- Presses a carbon brush onto a motor's commutator: about 1 N when new, at least 0.7 N after 4.5 mm of wear.
- The brush is 5 x 5 mm and slides toward the motor axis. Its back starts 20 mm from that axis.
- A 3.6 mm post, 5 mm high, stands beside it, 22.5 mm out along the brush's line and 9 mm to the side.
- A 2 mm stop pin, 2.5 mm high, is 3.5 mm nearer the motor axis than the post and 6 mm farther from the brush.
- The brush's guide has a side window, open from the base plate to 3.8 mm above it, through which the brush's back can be reached.
- No current should depend on this part.
- Warm, dusty. 100,000 a year, two a motor.

The force may fall by only a third over 4.5 mm, and there is little room behind the brush for a coil spring in line. A torsion spring on the post, with a long arm, is soft enough.

Five turns of 0.45 mm stainless wire, 4.5 mm mean diameter as fitted, are wound up by 120 degrees in fitting and give about 10.6 N mm. The arm is 10.5 mm long, so the new brush gets about 1 N. Wear turns the arm by some 27 degrees and leaves 8.3 N mm on a lever of about 8 mm, still about 1 N. Bending stress is 10.6 / 0.00895 = 1,180 MPa, which hard-drawn spring wire can hold.

The program draws the spring as fitted on a new brush. It must be coiled to its free shape: 4.67 turns of about 4.8 mm mean diameter, with the arm 120 degrees farther round toward the motor axis. Coiled as drawn, it would not press on the brush.

The coil's inside is 4.05 mm when fitted, loose on the post. The 7 mm tail leaves at the bottom and lies against the stop. The coil climbs at 0.5 mm a turn, so the arm leaves 3 mm above the plate, just inside the window.

The part in FreeCAD (millimetres):

```python
"""Brush spring. Torsion spring: its tail lies against a stop on the plate, its arm on the brush's back.

Drawn as fitted on a new brush, wound up by 120 degrees; this is not the free shape to coil.
The origin is on the post's axis at the plate's face; the motor axis lies toward +X and the brush toward -Y.
"""

import math

import FreeCAD as App
import Part
from FreeCAD import Vector

WIRE_D, COIL_R, COIL_TURNS, COIL_PITCH, SPRING_ARM, SPRING_TAIL = 0.45, 2.25, 5, 0.5, 10.5, 7

path = Part.makeHelix(COIL_PITCH, COIL_TURNS * COIL_PITCH, COIL_R, 0, True)
path.translate(Vector(0, 0, COIL_PITCH))

# The coil makes whole turns, so it starts and ends in the same direction
start = Vector(COIL_R, 0, COIL_PITCH)
direction = Vector(0, -2 * math.pi * COIL_R, COIL_PITCH).normalize()
profile = Part.Wire(Part.makeCircle(WIRE_D / 2, start, direction))
section = Part.Face(profile)

coil = path.makePipeShell([profile], True, True)
tail = section.extrude(direction * -SPRING_TAIL)
arm = section.translated(Vector(0, 0, COIL_TURNS * COIL_PITCH)).extrude(direction * SPRING_ARM)

spring = tail.fuse([coil, arm]).removeSplitter()

result = spring
Part.show(result)
```
